The floating nylon bumper of a home robot is held to a steel plate at three points by identical parts, 60 a year in all. Heights count from the plate's top face. The bumper's shelf lies between 0.2 and 4.0 mm and must slide 12 mm without lubrication. At the middle point its opening is 8.6 mm wide and 20.4 mm long, and guides the bumper. At the two outer points the openings are 17.6 mm wide and 20.1 mm long; these only hold the shelf down and end the stroke, against a push of up to 140 N. The plate has a 4.5 mm hole at each point, open from below. Free room: 10 mm high, and 17 mm out from the hole's centre, where the bumper's front wall comes at the middle point when it is pushed in.

One shape has to guide in a narrow slot and hold down over a wide window. It is a headed bush turned from C360 brass, which slides dry on nylon and cuts freely.

- **Shank, 8 mm:** it has 0.3 mm of play on each side in the middle slot. In the outer windows it leaves 12.1 mm of travel, so these end the stroke before the middle slot does.
- **Shank length, 4.2 mm:** the head sits 0.2 mm above the shelf, so tightening the screw can't clamp the bumper.
- **Head, 28 mm:** with the shank against one side of a wide window, the far edge is 13.6 mm from the centre. The head's 14 mm radius still covers it.

An M4 thread runs right through and takes a screw from below. The 140 N push acts 2.1 mm above the plate and bends the hollow shank to about 6 MPa.

The part in FreeCAD (millimetres):

```python
"""Guide bush."""

import FreeCAD as App
import Part
from FreeCAD import Vector

BUSH_D = 8
BUSH_L = 4.2
BUSH_HEAD = 28


def turned(corners):
    """A body of revolution about z through corners (radius, z)."""
    points = [Vector(r, 0, z) for r, z in corners]
    face = Part.Face(Part.makePolygon(points + points[:1]))
    return face.revolve(Vector(0, 0, 0), Vector(0, 0, 1), 360)


GUIDE_BUSH = (((BUSH_D / 2, 0), (BUSH_D / 2, BUSH_L), (BUSH_HEAD / 2, BUSH_L), (BUSH_HEAD / 2, 7.5), (BUSH_HEAD / 2 - 0.5, 8)), ((2, 0), (2, 8)))  # M4

outer, inner = GUIDE_BUSH
result = turned((*outer, *reversed(inner)))
Part.show(result)
```
